- 400 a year: two on each of a transport robot's two bumpers, one either side of a laser scanner.
- Job: forms the floor of the scanner's viewing slot behind the bumper, and ends the bumper's travel.
- Datum: the bumper's middle plane, and the inner face of its aluminium rail.
- Rail: 4 mm thick; the shelf is fixed to it for good, flush with its top edge. The inner face is straight to 227 mm from the middle, then turns a corner of R41.
- Scanner: fixed, 40 mm to each side of the middle; the moving bumper must pass it.
- Stop: fixed plastic guides face the rail, 38 mm behind it, from 48 to 92 mm off the middle. Their top is level with the rail's.
- Travel: 12 mm. Worst blow: 210 kg at 0.1 m/s, about 1 J.
- Indoors, in the bumper's white.

The travel sets the main size: guides 38 mm behind the rail less 12 mm of stroke leave a shelf 26 mm deep. Its straight rear edge then meets the guides' faces squarely, over their full 44 mm width.

A flat blank is enough, laser-cut from 4 mm 5052. The alloy welds to the aluminium rail, and the thickness equals the rail's, which suits one weld setting. The outer edge follows the rail's inner face into the R41 corner, so the joint has no gap to fill.

The inner end stops 42 mm from the middle, and passes the scanner with 2 mm to spare. With no bends, holes or countersinks the piece has no hand: turned over, it serves the other side, and one drawing covers all 400. It is powder-coated white together with the rail after welding.

The model, in CadQuery:

```python
"""Bumper shelf. The floor of the low scanner's slot, one each side of the scanner.
x runs outward from the middle of the robot's base, so the rail's inner face is at x = 406; y = 0 is the bumper's middle plane, and z = 0 the shelf's mid thickness."""

import cadquery as cq

HALF_L, HALF_W, CORNER_R = 410, 272, 45
RAIL_T = 4
SHELF_W, SHELF_GAP = 26, 84
RAIL_X = HALF_L - RAIL_T


def plan(inset):
    """The base's outline, set in by inset."""
    return (
        cq.Sketch()
        .rect(2 * (HALF_L - inset), 2 * (HALF_W - inset))
        .vertices()
        .fillet(CORNER_R - inset)
    )


block = cq.Workplane("XY", origin=(RAIL_X - SHELF_W, SHELF_GAP / 2, -RAIL_T)).box(
    SHELF_W + RAIL_T, HALF_W - SHELF_GAP / 2, 2 * RAIL_T, centered=False
)

shelf = (
    cq.Workplane("XY", origin=(0, 0, -RAIL_T / 2))
    .placeSketch(plan(RAIL_T))
    .extrude(RAIL_T)
    .intersect(block)
)

result = shelf
```
